- Carries 250 A from a busbar to a bolted lead, at 60 µΩ at most; 25 kA peak in a fault.
- Datum, mm: the case block's rear face (x, forward), the bar's mid-plane (y), mid-height (z).
- Bar: 5 thick, edge at x 44. A spring presses it onto this part at x 50.5, y 2.5, z 5.5 with 115 to 133 N. On entry its face may lie up to y 5.
- Spring foot, 16.5 × 15: two 3 mm rivets at x 7.8 and 15.2, z 5.5. The seat there is at y 6.9 and 6.1, leaning 6° to the bar.
- Lead: M8 at x −28.5 on a face at z −2; palm 24 wide; 200 N forward or down.
- Case: 25.6 wide inside. From its rear end at x −17 to x −8.5, z −7.4 to −1.4; the floor then rounds down to −13.1 by x −3. From x 2.4, z ±15.1.
- Stops: wall at x 2.4 above z −1.4; rib at x 27 below z −2.6. The finger passes this rib through a window, z −2.6 to 13.6 and y ±10.3.
- 20,000 a year.

Any joint inside would add resistance, so terminal and finger are one strip of half-hard copper ETP, 4.76 mm thick. A progressive die cuts and folds it. Finger and neck root are 15 mm wide: 71 mm², or 3.5 A/mm².

The neck steps down 5.7 mm at 36°. The finger, folded up from its edge, then fits under the case's roof at z 15.1. Bend radii equal the thickness.

The finger's heel meets the rear wall and the neck's square end meets the rib. The 6° lean keeps the bar's edge clear, so a milled crown of 16 mm radius makes the contact. The crown runs on as a lead-in to y 5.4. A relief 5 mm wide leaves two lands, which halve the fault's lift to an estimated 94 N, below the spring's 115.

The rivet holes, 3.1 mm, are drilled because they are smaller than the strip is thick. Silver, 20 µm, keeps the contact faces from oxidising.

CAD program (CadQuery, mm):

```python
"""Contact."""

from math import cos, radians, sin, sqrt
import cadquery as cq

block_l = 16
block_h = 60
nose_l = 28
boss_l = 17
wall = 2.4
play = 0.3  # beside the lug and behind the heel
swing_play = 0.65  # beside finger and neck: the jaw floats 1.2 each way
copper_t = 4.76
lug_l, lug_w, lug_top, lug_r = 20, 25, -2, 4
bolt_hole_d, bolt_edge = 8.4, 8.5  # lug M8, for a flexible bar 24 x 5 or a narrow-palm lug of 120 mm2, to 10.5 past the hole
neck_x, neck_r = -9.2, 2.5
joggle_x, joggle_angle, joggle_flat = -9, radians(36), 5
fold_r, fold_l = copper_t, 21
finger_h, finger_cant, heel_l = 15, radians(6), 2
crown_x, crown_r, lead_l = 50.5, 16, 10.5  # one arc
relief_d, relief_w, relief_depth = 25, 5, 0.5  # leaves two lands, which share a fault current and halve its lift
foot_inset = 0.6
rivet_hole_d = 3.1
rivet_edge, rivet_pitch = 4.5, 7.5
bar_t = 5
inner_depth = lug_w / 2 + play
nose_end = block_l + nose_l
lug_end = -boss_l - lug_l
fold_outer_r = fold_r + copper_t
joggle_drop = (fold_r + fold_outer_r) * (1 - cos(joggle_angle)) + joggle_flat * sin(joggle_angle)
joggle_end = joggle_x + (fold_r + fold_outer_r) * sin(joggle_angle) + joggle_flat * cos(joggle_angle)
neck_top = lug_top - joggle_drop
jaw_z = lug_top + finger_h / 2
finger_plane = cq.Plane(
    origin=(crown_x - crown_r * sin(finger_cant), bar_t / 2 + crown_r * (1 - cos(finger_cant)), 0),
    xDir=(cos(finger_cant), -sin(finger_cant), 0),
    normal=(0, 0, 1),
)
heel = (wall + play - finger_plane.origin.x) / cos(finger_cant)
fold_start = heel + heel_l
fold_end = fold_start + fold_l
foot_start = heel + foot_inset
rivet_places = [(foot_start + rivet_edge + i * rivet_pitch, 0) for i in range(2)]


def on_finger(along, out, z=0):
    return finger_plane.toWorldCoords((along, out, z)).toTuple()


def bend(r):
    return r * sin(joggle_angle), -r * (1 - cos(joggle_angle))


neck_root, neck_y, _ = on_finger(fold_start, -fold_r)
neck_front = on_finger(fold_end, copper_t)[0] + play
neck_side = swing_play - inner_depth

# lug, joggle and neck
flat_x, flat_z = joggle_flat * cos(joggle_angle), joggle_flat * sin(joggle_angle)
strip = (
    cq.Workplane("XZ")
    .moveTo(lug_end, lug_top)
    .lineTo(joggle_x, lug_top)
    .tangentArcPoint(bend(fold_outer_r))
    .line(flat_x, -flat_z)
    .tangentArcPoint(bend(fold_r))
    .lineTo(nose_end, neck_top)
    .line(0, -copper_t)
    .lineTo(joggle_end, neck_top - copper_t)
    .tangentArcPoint(bend(-fold_outer_r))
    .line(-flat_x, flat_z)
    .tangentArcPoint(bend(-fold_r))
    .lineTo(lug_end, lug_top - copper_t)
    .close()
    .extrude(lug_w / 2, both=True)
)

near = cq.selectors.NearestToPointSelector
plan = (
    cq.Workplane("XY")
    .polyline([
        (lug_end, -lug_w / 2), (neck_root, -lug_w / 2), (neck_front, neck_side), (neck_front, -neck_r),
        on_finger(fold_end, -fold_r)[:2], (neck_root, neck_y), (neck_x, neck_y), (neck_x, lug_w / 2), (lug_end, lug_w / 2),
    ])
    .close()
    .extrude(-block_h / 2)
    .edges(near((neck_x, neck_y, -block_h / 4)) + near((neck_front, neck_side, -block_h / 4)))
    .fillet(neck_r)
    .edges("|Z and <X")
    .fillet(lug_r)
    .faces(">Z")
    .workplane(origin=(lug_end + bolt_edge, 0, 0))
    .hole(bolt_hole_d)
)

# fold, from the neck up to the finger
fold_mid = sqrt(0.5)
fold = (
    cq.Workplane(cq.Plane(
        origin=on_finger(fold_start, -fold_r, neck_top + fold_r),
        xDir=finger_plane.yDir,
        normal=finger_plane.xDir,
    ))
    .moveTo(0, -fold_outer_r)
    .threePointArc((fold_outer_r * fold_mid, -fold_outer_r * fold_mid), (fold_outer_r, 0))
    .lineTo(fold_outer_r, joggle_drop - fold_r)
    .lineTo(fold_r, joggle_drop - fold_r)
    .lineTo(fold_r, 0)
    .threePointArc((fold_r * fold_mid, -fold_r * fold_mid), (0, -fold_r))
    .close()
    .extrude(fold_l)
)

# the crown touches the bar and runs out as a lead-in
finger = (
    cq.Workplane(finger_plane)
    .workplane(offset=lug_top)
    .moveTo(heel, 0)
    .lineTo(0, 0)
    .tangentArcPoint((lead_l, crown_r - sqrt(crown_r**2 - lead_l**2)))
    .lineTo(lead_l, copper_t)
    .lineTo(heel, copper_t)
    .close()
    .extrude(finger_h)
)

relief = (
    cq.Workplane("XY", origin=(crown_x, bar_t / 2 + relief_depth - relief_d / 2, jaw_z))
    .circle(relief_d / 2)
    .extrude(relief_w / 2, both=True)
)

rivet_holes = (
    cq.Workplane(cq.Plane(origin=on_finger(0, 0, jaw_z), xDir=finger_plane.xDir, normal=finger_plane.yDir))
    .pushPoints(rivet_places)
    .circle(rivet_hole_d / 2)
    .extrude(2 * copper_t, both=True)
)

contact = strip.intersect(plan).union(fold).union(finger).cut(relief).cut(rivet_holes)

result = contact
```
